A toy's leg frame is two plates, 6 mm apart, with three gears between. You have the outer one. Datum: the middle gear's axis, on the plate's gear-side face.

- Gears: middle hub 6 mm across; crank rims 17.2 mm, at (±18.5, 0). They run in this plate. Hub and cranks bear lines on their outer ends; when timed, these lie in one line through the three axes.
- Inner plate: 6 mm sockets, 3 mm deep, mouths 2.2 mm from the datum face, at (±8, 13) and (±34, -10). The second pair are slots pointing midway between the first.
- Upper links pivot at (±15.5, 15.5), 4 N each: 2.7 mm thick, 3.8 mm holes with lug slots 6 × 1.9 mm. They work at 15 to 67° above horizontal.
- Lower pivots at (±34, -10), 8 N each: split pins, 3.36 mm stem, barbs 7 mm below the shoulder, which sits 4.8 mm out.
- A split 3.2 mm prong snaps in from below at (±10, -13.6).

Children assemble it and must see that the gears are timed. 40,000 a year.

The plate is bearing, pivot carrier and lid in one, so I mould it in ABS with a straight pull. It is 2 mm thick, with panels sunk 0.8 mm between ribs that join the crank windows to hub, notches and flanks.

The gears run directly in it: 17.4 mm windows and a 6.2 mm bore give 0.2 mm of play.

Four 6 mm spigots press into the inner plate. The upper two locate it. The lower two carry ribs only on their flanks, so the slots can take up unequal shrinkage.

The upper links turn on 3.6 mm studs with two lugs. The lugs stand at 110°, 43° beyond the working swing, so a link can't walk off. The lower pins enter 3.4 mm holes that widen to 3.9 mm behind, where the barbs catch.

The notches narrow to 2.6 mm, which holds the prong. Engraved lines between hub and cranks show the timing.

The model, in CadQuery:

```python
"""Outer plate."""

import math
import cadquery as cq

DRAFT = 1
FINE_DRAFT = 0.6
SLOPE = math.tan(math.radians(DRAFT))
PLAY = 0.2  # running play, on diameter and on faces
SLIP = 0.04  # a peg's body under its hole
CRUSH, CRUSH_RIB, CRUSH_RIBS = 0.1, 0.3, 3  # a pressed peg's ribs: over its hole, their width and number; about 20 N a peg
LEAD, LAND = 0.3, 1.8  # lead-in chamfer, and the straight length of a moulded seat
CRANK_X = 18.5
LOWER_PIVOT, UPPER_PIVOT = (34, -10), (15.5, 15.5)
LINK_T = 2.7
EYE_R = 4
RING_H = 1
LINK_GAP = PLAY / 2
STUD_D, STUD_CORE = 3.6, 1.3
LUG_SPAN, LUG_T = 5.6, 1.6  # the bayonet lugs that keep each link on its stud
LUGS = (1.6, 1.6)
PLATE_ENTRY = 110
STEM_D = 3.4
STEM_L = 7
BARB_ROOM = 3.9
PLATE_T = 2
GEAR_GAP = 6
OUTER_LIFT = 0.5
PLATE_FOOT, PLATE_TOE, PLATE_FLANK, PLATE_PEAK, PLATE_SADDLE = -16.3, 39.8, (32.2, 6.6), (17, 20.9), 17.5
PLATE_BORDER, PANEL_DEPTH, PANEL_CORNER, PANEL_RIB, FLANK_RIB_ANGLE = 2.2, 0.8, 0.6, 1.6, 22
MARK_W, MARK_DEPTH = 0.8, 0.3  # timing marks
POST_X = 8
POST_Z = 13
SOCKET_D, SOCKET_H, SOCKET_BORE, BOSS_D = 6.6, 5, 3.4, 7.4
SPACER_D, SPACER_H, SPIGOT_D, SPIGOT_L, VENT_D = 8, 3.8, 6, 2.8, 2.8  # where the two plates plug together
BRACE_X = 10
BRACE_Z = -13.6
BRACE_D = 3.2
NOTCH_NECK = 2.6
NOTCH_MOUTH = 4
RIM_D = 17.2
HUB_D = 6


def polar(origin, length, angle):
    return origin[0] + length * math.cos(math.radians(angle)), origin[1] + length * math.sin(math.radians(angle))


def bearing(a, b):
    return math.degrees(math.atan2(b[1] - a[1], b[0] - a[0]))


def both(x, y):
    return [(-x, y), (x, y)]


def placed(shape, places):
    """Copies of a shape at points or locations."""
    return cq.Workplane("XY").pushPoints(places).eachpoint(lambda loc: shape.val().moved(loc), True)


def turned(*profile):
    """Revolves (diameter, z) points about z."""
    points = [(0, profile[0][1]), *((d / 2, z) for d, z in profile), (0, profile[-1][1])]
    return cq.Workplane("XZ").polyline(points).close().revolve(360, (0, 0, 0), (0, 1, 0))


def boss(d, root, tip, draft=DRAFT):
    """A drafted round boss or cored hole, d across at its tip."""
    return turned((d + 2 * abs(tip - root) * math.tan(math.radians(draft)), root), (d, tip))


def peg(d, root, tip):
    """A peg with a lead-in, shaped like its seat."""
    way, length, straight = math.copysign(1, tip - root), abs(tip - root) - LEAD, LEAD + LAND
    nose = d - 2 * SLOPE * (length - straight)
    steps = [(d, 0), (d, straight), (nose, length), (nose - 2 * LEAD, length + LEAD)]
    return turned(*((size, root + way * z) for size, z in steps))


def ribbed_peg(hole, root, tip, slotted=False):
    """A peg for a press fit by hand: its body slips in, and only its fine ribs are crushed. In a slot along x, one rib bears on each flank."""
    way, length = math.copysign(1, tip - root), abs(tip - root) - LEAD
    body = peg(hole - SLIP, root, tip)
    crest, core = (hole + CRUSH) / 2, hole / 2 - 0.2
    steps = [(core, 0), (crest, 0), (crest, min(LEAD + LAND, length - 0.5)), (core, length)]
    angle = math.degrees(CRUSH_RIB / crest)
    rib = (
        cq.Workplane("XZ")
        .polyline([(r, root + way * z) for r, z in steps])
        .close()
        .revolve(angle, (0, 0, 0), (0, 1, 0))
    )
    count, first = (2, 90) if slotted else (CRUSH_RIBS, 0)
    for i in range(count):
        body = body.union(rib.rotate((0, 0, 0), (0, 0, 1), first - angle / 2 + i * 360 / count))
    return body


def seat(d, mouth, floor):
    """A hole with a lead-in and a straight land."""
    way, depth = math.copysign(1, floor - mouth), abs(floor - mouth)
    rest = depth - LEAD - LAND
    steps = [(d + 2 * LEAD, 0), (d, LEAD), (d, LEAD + LAND), (d - 2 * SLOPE * rest, depth)]
    return turned(*((size, mouth + way * z) for size, z in steps))


def bore(d, low, high):
    """A straight through hole with a lead-in at both ends."""
    return turned((d + 2 * LEAD, low), (d, low + LEAD), (d, high - LEAD), (d + 2 * LEAD, high))


def block(x0, x1, y0, y1, root, tip, draft=DRAFT):
    """A drafted block, x0 to x1 by y0 to y1 at its tip."""
    grow = abs(tip - root) * math.tan(math.radians(draft))
    width, height = abs(x1 - x0), abs(y1 - y0)
    return (
        cq.Workplane("XY", origin=((x0 + x1) / 2, (y0 + y1) / 2, root))
        .rect(width + 2 * grow, height + 2 * grow)
        .workplane(offset=tip - root)
        .rect(width, height)
        .loft(ruled=True)
    )


PIVOT_RISE = LINK_T + LINK_GAP - RING_H / 2  # the lower pivot's boss, above the stand-off


def plate_outline():
    wire = (
        cq.Workplane("XY")
        .moveTo(-PLATE_TOE, PLATE_FOOT)
        .threePointArc((-PLATE_FLANK[0], PLATE_FLANK[1]), (-PLATE_PEAK[0], PLATE_PEAK[1]))
        .threePointArc((0, PLATE_SADDLE), PLATE_PEAK)
        .threePointArc(PLATE_FLANK, (PLATE_TOE, PLATE_FOOT))
        .close()
        .val()
    )
    face = cq.Face.makeFromWires(wire)
    face = face.fillet2D(7, cq.Workplane(obj=face).vertices("<Y").vals())
    return face.fillet2D(3, cq.Workplane(obj=face).vertices(">Y").vals())


def rounded(face, radius):
    return cq.Face.makeFromWires(face.outerWire().offset2D(-radius)[0].offset2D(radius)[0])


# z = 0 is the face towards the gears, and the links lie beyond top
outline, top = plate_outline(), PLATE_T + OUTER_LIFT
posts, uppers, lowers = both(POST_X, POST_Z), both(*UPPER_PIVOT), both(*LOWER_PIVOT)
plate = cq.Workplane(obj=cq.Solid.extrudeLinear(outline, cq.Vector(0, 0, PLATE_T)))

panels = cq.Sketch().face(outline.outerWire().offset2D(-PLATE_BORDER)[0])
for places, r in ((both(CRANK_X, 0), 10.6), (posts, 5.6), (uppers, 5.8), (lowers, 5.8), (both(BRACE_X, BRACE_Z), 3.8), ([(0, 0)], 4.8)):
    panels = panels.push(places).circle(r, mode="s")
for s in (-1, 1):  # ribs from each crank's ring to the hub, the notch and the flank
    for x, y in ((0, 0), (BRACE_X, BRACE_Z), polar((CRANK_X, 0), CRANK_X, FLANK_RIB_ANGLE)):
        length = math.hypot(x - CRANK_X, y)
        angle = bearing((s * CRANK_X, 0), (s * x, y))
        panels = panels.push([(s * (CRANK_X + x) / 2, y / 2)]).slot(length, PANEL_RIB, angle, mode="s")
panels = panels.reset().clean()
for panel in panels:
    if panel.Area() > 10:
        pocket = cq.Solid.extrudeLinear(rounded(panel, PANEL_CORNER), cq.Vector(0, 0, PANEL_DEPTH))
        plate = plate.cut(cq.Workplane(obj=pocket).translate((0, 0, PLATE_T - PANEL_DEPTH)))

mouth = PLATE_FOOT - BRACE_Z
notch = (
    cq.Workplane("XY")
    .polyline([
        (-NOTCH_NECK / 2, 0), (-NOTCH_NECK / 2, -1.5), (-NOTCH_MOUTH / 2, mouth),
        (NOTCH_MOUTH / 2, mouth), (NOTCH_NECK / 2, -1.5), (NOTCH_NECK / 2, 0),
    ])
    .close()
    .extrude(PLATE_T)
    .union(cq.Workplane("XY").circle((BRACE_D + PLAY) / 2).extrude(PLATE_T))
)
plate = plate.cut(placed(notch, both(BRACE_X, BRACE_Z)))
plate = (
    plate.edges("|Z")
    .edges(cq.selectors.BoxSelector((-CRANK_X, PLATE_FOOT - 0.01, -1), (CRANK_X, PLATE_FOOT + 0.01, PLATE_T + 1)))
    .fillet(1)
)
plate = plate.cut(placed(bore(RIM_D + PLAY, 0, PLATE_T), both(CRANK_X, 0)))
plate = plate.cut(bore(HUB_D + PLAY, 0, PLATE_T))

plate = plate.union(placed(boss(2 * EYE_R, PLATE_T, top), uppers))
for s in (-1, 1):
    plate = plate.union(block(s * (POST_X + 1), s * (UPPER_PIVOT[0] - 2), POST_Z - 0.6, POST_Z + 2.6, PLATE_T, top))
plate = plate.union(placed(boss(SOCKET_D, PLATE_T, PLATE_T + SOCKET_H), posts))
blend = turned((SOCKET_D + 1.2, PLATE_T), (SOCKET_D + 0.5, PLATE_T + 0.15), (SOCKET_D, PLATE_T + 0.7))  # blend at its root
plate = plate.union(placed(blend, posts))
plate = plate.union(placed(boss(BOSS_D, PLATE_T, top + PIVOT_RISE), lowers))

# A bayonet stud for each link, with the openings through which the mould forms the undersides of its lugs
under = top + LINK_T + PLAY
studs = [cq.Location((s * UPPER_PIVOT[0], UPPER_PIVOT[1], 0), (0, 0, 1), s * PLATE_ENTRY) for s in (-1, 1)]
plate = plate.union(placed(turned((STUD_D, top), (STUD_D, under), (STUD_D - 0.1, under + LUG_T)), studs))
for s, width in zip((1, -1), LUGS):
    window = block(
        s * 0.3, s * (LUG_SPAN / 2 + 0.1), -width / 2 - 0.1, width / 2 + 0.1, 0, under, draft=FINE_DRAFT
    ).cut(turned((STUD_D - 0.16, 0), (STUD_D - 0.04, under)))
    plate = plate.cut(placed(window, studs))
for s, width in zip((1, -1), LUGS):
    lug = (
        cq.Workplane("XY", origin=(s * (LUG_SPAN / 4 - 0.25), 0, under))
        .rect(LUG_SPAN / 2 + 0.5, width)
        .extrude(LUG_T)
        .edges("|Z")
        .fillet(0.5)
    )
    plate = plate.union(placed(lug, studs))
plate = plate.cut(placed(boss(STUD_CORE, under + LUG_T, top + 1), studs))

SPIGOTS = (posts, False), ([cq.Location((x, z, 0), (0, 0, 1), bearing((0, POST_Z), (x, z))) for x, z in lowers], True)

root = SPACER_H - GEAR_GAP
tip = root - SPIGOT_L
for places, slotted in SPIGOTS:
    plate = plate.union(placed(boss(SPACER_D, 0, root), places))
    plate = plate.union(placed(ribbed_peg(SPIGOT_D, root, tip, slotted=slotted), places))
plate = plate.cut(placed(boss(VENT_D, tip, PLATE_T / 2), posts))
plate = plate.cut(placed(boss(SOCKET_BORE, PLATE_T + SOCKET_H, PLATE_T / 2), posts))

# A winged pin's seat. Behind it the hole is wider, for the barbs.
pin_mouth = top + PIVOT_RISE
step = pin_mouth - STEM_L
plate = plate.cut(placed(seat(STEM_D, pin_mouth, step), lowers))
plate = plate.cut(placed(boss(BARB_ROOM, tip, step, draft=FINE_DRAFT), lowers))

for s in (-1, 1):
    timing_line = block(
        s * (HUB_D / 2 + 1), s * (CRANK_X - RIM_D / 2 - 1), -MARK_W / 2, MARK_W / 2, PLATE_T, PLATE_T - MARK_DEPTH, draft=20
    )
    plate = plate.cut(timing_line)

result = plate
```
